A motor with a fan at its end needs a housing that keeps fingers out and lets air in. Sixty are made a year, and one simple dedicated tool may be built for it.

Distances run outward from the shoulder of the motor's collar:

- The collar is 212 mm across, with a lip 202.8 mm across and 4 mm long that locates the housing.
- Inside, a disc of 178 mm lies at 113 to 118 mm.
- Four M6 pillars end at 137.8 mm, at (±38, ±65.8) from the axis.
- The fan's inlet, 57 mm across, faces outward at 132.8 mm on the axis. It must draw fresh air, not air from inside.
- A signal socket, 16 mm across, reaches 147.8 mm at (0, −58), and must be reachable from outside.
- Operators lean on the end with up to 200 N. There is live wiring inside, and saline about.

The housing needs inner posts and a fan duct as well as a shell, and moulding gives them in one piece. ABS of V0 grade suits the wiring inside. To keep the mould simple I use no slides, so everything must draw along the axis.

So the shell is a cone, 210 mm at the rim and 188 mm at the end over 146 mm: 4.3° of draft, with a 3 mm wall. It clears the collar's lip by 0.4 to 0.6 mm a side. Six vee grooves run along the outside; their floors lean the same way as the cone, so they release too.

Four posts meet the pillars, so countersunk M6 screws clamp solid plastic and a lean on the end goes into the motor. A ring of 57 mm bore runs from the end wall to 1 mm above the fan and keeps most of the inside air out. Over it are seven slots only 4 mm wide, too narrow for a finger, though by themselves they would let a direct splash in. An 18 mm hole clears the signal socket by 1 mm a side, a gap that would let a splash in too. The outside is painted.

Slots alone would not do. Saline through them would reach live wiring. The bars between the slots are also too weak for a lean: they are 3 mm square and about 50 mm long, and if the heel of a hand puts 200 N on four of them, each sees 50 × 50 / 12 / 4.5 = 46 MPa, where ABS yields at about 40.

One cap over the slots mends both. I ask it of the motor's designer as a piece of its own, turned, so that it needs no second tool, and with three 3.4 mm holes for its screws. It is of 2 mm aluminium, 75 mm across inside, with its roof 15 mm off the end and its skirt stopping 6 mm short of it. Three bosses, 6 mm across on a 65 mm circle, are moulded on the end to carry it, with blind holes, 2.5 mm across and 10 mm deep, for M3 × 10 thread-forming screws. A lip 7 mm high, moulded round the slots at 57 mm bore and 2 mm thick, stands behind the skirt, so a splash has no straight way in. Under the skirt the air has about 1300 mm², and over the lip about 1400 mm², against 1250 mm² in the slots. It must pass all three in turn, which resist it about 2.7 times as much as the slots alone. That can cost the fan up to 1 − 1 / √2.7, or about 40%, of its air, so the motor's temperature must be tried with the cap on. The bosses merge with the lip, and both still draw along the axis. A lean on the cap goes through them into the end wall. As a 3 mm plate held at its edge and stiff inside the lip, the wall sees 6 × 23 / 3² = 15 MPa and would bow about 1.6 mm; the fan's ring, 1 mm off, then rests on the fan's frame, outside the blades. An O-ring of 16 × 1.5 mm, pressed in round the signal socket with silicone grease in the socket's thread, closes that gap. The model below has the bosses and the lip; the cap and the O-ring are fitted to it.

CAD program (CadQuery, mm):

```python
"""Cover. Its open rim is z = 0, 1 mm outward from the collar's shoulder; the cone is the mould's draft."""

import math
import cadquery as cq

CLEARANCE = {3: 3.4, 4: 4.5, 5: 5.5, 6: 6.6, 8: 9}
COUNTERSINK = 2.24  # ISO 10642: the head, in diameters
SIX = [30 + 60 * k for k in range(6)]
FLANGE_Z = 255
FLANGE_T = 16
COLLAR_Z, COLLAR_L = FLANGE_Z + FLANGE_T, 51
COLLAR_SEAT = 15
COVER_Z, COVER_L, COVER_D, COVER_END_D, COVER_WALL, COVER_EDGE = COLLAR_Z + COLLAR_L + 1, 146, 210, 188, 3, 5
GROOVE_START, GROOVE_END, GROOVE_DEPTH = 16, 136, 5
GRILLE_D, GRILLE_SLOT, GRILLE_PITCH, SIGNAL_AT, SIGNAL_HOLE = 57, 4, 7, (0, -58), 18  # in the cover's end; an O-ring of 16 x 1.5 closes the gap round the signal socket
LIP_L, BOSS_D, BOSS_L, BOSS_R, BOSS_ANGLES, BOSS_HOLE, BOSS_HOLE_DEPTH = 7, 6, 15, 32.5, (90, 210, 330), 2.5, 10  # under the cap that covers the slots
STACK = 56
FRAME_T = 21
LEG_L = 26
LEG_R = 76
LEG_ANGLES = (60, 120, 240, 300)
SEAT_Z = COLLAR_Z + COLLAR_SEAT
MOTOR_Z = SEAT_Z + LEG_L + FRAME_T + STACK / 2
FRAME_FACE = STACK / 2 + FRAME_T
END_PLATE_T = 4.76
END_PLATE_SEAT = 1
END_PLATE_Z = MOTOR_Z + FRAME_FACE + LEG_L - END_PLATE_SEAT
END_PLATE_TOP = END_PLATE_Z + END_PLATE_T
POST_L = 20
FAN_T = 15


def polar(radius, angle):
    return radius * math.cos(math.radians(angle)), radius * math.sin(math.radians(angle))


def ring(radius, angles):
    return [polar(radius, a) for a in angles]


def at_height(z, points):
    return [(x, y, z) for x, y in points]


def half_section(points):
    """A profile of (radius, z) points, to revolve about z."""
    return cq.Workplane("XZ").polyline(points).close()


LEGS = ring(LEG_R, LEG_ANGLES)


def cover_radius(z):
    return (COVER_D + (COVER_END_D - COVER_D) * z / COVER_L) / 2


def groove(grown):
    """A vee that starts square and runs out toward the cover's end; grown gives the rib behind it."""
    start, end = (cover_radius(GROOVE_START) - GROOVE_DEPTH, GROOVE_START), (cover_radius(GROOVE_END), GROOVE_END)
    way = cq.Vector(end[0] - start[0], 0, end[1] - start[1]).normalized()
    origin = cq.Vector(start[0] - 1.3 * grown, 0, start[1]) - way * grown
    return (
        cq.Workplane(cq.Plane(origin=origin, xDir=(0, 1, 0), normal=way))
        .polyline([(0, 0), (-16, -14), (16, -14)])
        .close()
        .extrude(COVER_L - GROOVE_START)
    )


COVER_INNER = COVER_L - COVER_WALL
POST_TOP, POST_R = END_PLATE_TOP + POST_L - COVER_Z, 7
DUCT_Z = END_PLATE_TOP + FAN_T + 1 - COVER_Z
DUCT = [(GRILLE_D / 2 + 0.2, DUCT_Z), (GRILLE_D / 2 + 1.8, DUCT_Z), (GRILLE_D / 2 + 2, COVER_INNER), (GRILLE_D / 2, COVER_INNER)]  # the fan's inlet
GRILLE_ROWS = [GRILLE_PITCH * k for k in range(-3, 4)]
LIP = [(GRILLE_D / 2, COVER_L), (GRILLE_D / 2 + 2, COVER_L), (GRILLE_D / 2 + 1.8, COVER_L + LIP_L), (GRILLE_D / 2 + 0.2, COVER_L + LIP_L)]  # keeps splashes off the slots
BOSSES = ring(BOSS_R, BOSS_ANGLES)


def cut_grooves(body, grown):
    vee = groove(grown)
    for a in SIX:
        body = body.cut(vee.rotate((0, 0, 0), (0, 0, 1), a))
    return body


def cover_room():
    cone = cq.Solid.makeCone(cover_radius(0) - COVER_WALL, cover_radius(COVER_INNER) - COVER_WALL, COVER_INNER)
    room = cq.Workplane(obj=cone).faces(">Z").edges().fillet(COVER_EDGE - COVER_WALL)
    return cut_grooves(room, COVER_WALL)


room = cover_room()
cover = (
    cq.Workplane(obj=cq.Solid.makeCone(COVER_D / 2, COVER_END_D / 2, COVER_L))
    .faces(">Z")
    .edges()
    .fillet(COVER_EDGE)
    .cut(room)
)
cover = cut_grooves(cover, 0)

for p in at_height(POST_TOP, LEGS):
    cover = cover.union(cq.Workplane(obj=cq.Solid.makeCone(POST_R - 1, POST_R, COVER_INNER - POST_TOP, cq.Vector(*p))))
cover = (
    cover.copyWorkplane(cq.Workplane("XY", origin=(0, 0, COVER_L)))
    .pushPoints(LEGS)
    .cskHole(CLEARANCE[6], COUNTERSINK * 6, 90, COVER_L - POST_TOP)
)

cover = cover.union(half_section(DUCT).revolve(360, (0, 0, 0), (0, 1, 0)))
cover = cover.union(half_section(LIP).revolve(360, (0, 0, 0), (0, 1, 0)))

for p in at_height(COVER_L, BOSSES):
    cover = cover.union(cq.Workplane(obj=cq.Solid.makeCone(BOSS_D / 2 + 0.25, BOSS_D / 2, BOSS_L, cq.Vector(*p))))
cover = (
    cover.copyWorkplane(cq.Workplane("XY", origin=(0, 0, COVER_L + BOSS_L)))
    .pushPoints(BOSSES)
    .hole(BOSS_HOLE, BOSS_HOLE_DEPTH)  # blind, for the cap's screws
)

for y in GRILLE_ROWS:
    length = 2 * math.sqrt((GRILLE_D / 2 - 1) ** 2 - (abs(y) + 1) ** 2)
    cover = cover.cut(cq.Workplane("XY", origin=(0, y, COVER_INNER)).slot2D(length, GRILLE_SLOT).extrude(COVER_WALL))
cover = cover.cut(
    cq.Workplane("XY", origin=(0, 0, COVER_INNER)).center(*SIGNAL_AT).circle(SIGNAL_HOLE / 2).extrude(COVER_WALL)
)

result = cover
```
